This upright plate stiffens a pallet truck's fork, joins it to the battery box and carries two lift pins. Positions run from the fork's heel toward its tip, then up from the floor. The 20 mm pins sit at (−150, 104) and (875, 28); each loads the plate with up to 25 kN and is locked by a 3 mm spring pin 13 mm above it. The crank's 50 mm cross tube swings round the first pin at 89 mm radius, on the side away from the tip.

The box's front face is at −220, its floor's underside at 200, and its back plate spans −8 to 0, slotted up to 80. The fork is a folded channel, roof underside at 80, inside bends 10 mm, lower edge at 25, rising from 990 to 37 at 1,045, where the nose begins. A skid bolts on with M6 at 765 and 820, 46 up; lead clips need 4.8 mm holes at −50, 210, 470 and 730, 62 up. We need 320 yearly.

One plate takes both pins, so the pull between them never has to cross a weld. It is 10 mm S355, laser-cut, welded flat against the fork's wall and reamed in line. With 9 mm of full bore, 25 kN gives 25,000 / (20 × 9) = 139 MPa of bearing pressure.

The upper edge runs at 70 mm, just under the channel's bend. The plate passes through the box's back, rises to the box's floor, and hooks 40 mm up its front face, so the joint is held by shape as well as by weld. Its front edge stops 32 mm ahead of the crank pin, inside the tube's swing.

Below, it keeps the fork's 25 mm. At the second pin that line would cut through the bore, so a belly dips to 12 mm there and leaves 6 mm of steel under the bore. Long ramps with large radii lead into it.

The model, in CadQuery:

```python
"""Fork web. Stiffens the fork's wall, carries the crank pin, the lever pin and an exit skid, and hooks round the box's front"""

import math
import cadquery as cq

CLEAR = {3: 3.4, 4: 4.5, 5: 5.5, 6: 6.6, 8: 9, 10: 11, 12: 13.5}  # clearance holes
CLIP_HOLE_D = 4.8
FORK_W = 180
FORK_L = 1150
FORK_TOP, FORK_BOTTOM, FORK_T, FORK_R = 85, 25, 5, 10
FORK_TAPER_Y, FORK_WALL_END, NOSE_BOTTOM = 990, 1045, 37
NOSE_Y = FORK_L - FORK_W / 2
WEB_T = 10
BELLY_Z, BELLY_FLAT, BELLY_RAMP = 12, 20, 65  # only round the lever's pin do the webs reach below the fork's walls
EXIT_SKID_SCREWS = [(765, 46), (820, 46)]
FORK_CLIPS, FORK_CLIP_Z = (-50, 210, 470, 730), 62
CRANK_PIN = (-150, 104)
LEVER_PIVOT = (875, 28)
PIN_D = 20
LOCK_D = 3
LOCK_R = 13
LOCK_UP = 90
SIDE_T = 8
BOX_FRONT = -220
BOX_FLOOR = 200


def polar(radius, angle):
    return radius * math.cos(math.radians(angle)), radius * math.sin(math.radians(angle))


def lock_at(pin, angle):
    """Where the spring pin stands that keeps a pin from turning."""
    return tuple(a + b for a, b in zip(pin, polar(LOCK_R, angle)))


top, pivot, reach = FORK_TOP - FORK_T - FORK_R, LEVER_PIVOT[0], BELLY_FLAT + BELLY_RAMP
hook = [(BOX_FRONT, BOX_FLOOR), (BOX_FRONT, BOX_FLOOR + 40), (BOX_FRONT - 14, BOX_FLOOR + 40, 5), (BOX_FRONT - 14, BOX_FLOOR - 10)]
belly = [(pivot - reach, FORK_BOTTOM, 100), (pivot - BELLY_FLAT, BELLY_Z, 50), (pivot + BELLY_FLAT, BELLY_Z, 50), (pivot + reach, FORK_BOTTOM, 100)]
nose = [(FORK_TAPER_Y, FORK_BOTTOM), (FORK_WALL_END, NOSE_BOTTOM), (NOSE_Y, NOSE_BOTTOM), (NOSE_Y, top)]
# a third number rounds that corner
corners = [*hook, (-182, 150), (-182, 82, 30), (-70, FORK_BOTTOM), *belly, *nose, (-SIDE_T, top), (-SIDE_T, BOX_FLOOR)]

part = cq.Workplane("YZ").polyline([c[:2] for c in corners]).close().extrude(WEB_T)
for corner in corners:
    if len(corner) > 2:
        y, z, radius = corner
        part = part.edges("|X").edges(cq.selectors.NearestToPointSelector((WEB_T / 2, y, z))).fillet(radius)

# Reamed holes, with a lead-in of 0.5 at both ends
part = (
    part.pushPoints([CRANK_PIN, LEVER_PIVOT])
    .circle(PIN_D / 2)
    .cutBlind(WEB_T)
    .edges("%CIRCLE")
    .filter(lambda e: abs(e.radius() - PIN_D / 2) < 0.01)
    .chamfer(0.5)
)

for d, points in (
    (LOCK_D, [lock_at(pin, LOCK_UP) for pin in (CRANK_PIN, LEVER_PIVOT)]),
    (CLIP_HOLE_D, [(y, FORK_CLIP_Z) for y in FORK_CLIPS]),
    (CLEAR[6], EXIT_SKID_SCREWS),
):
    part = part.pushPoints(points).circle(d / 2).cutBlind(WEB_T)

result = part
```
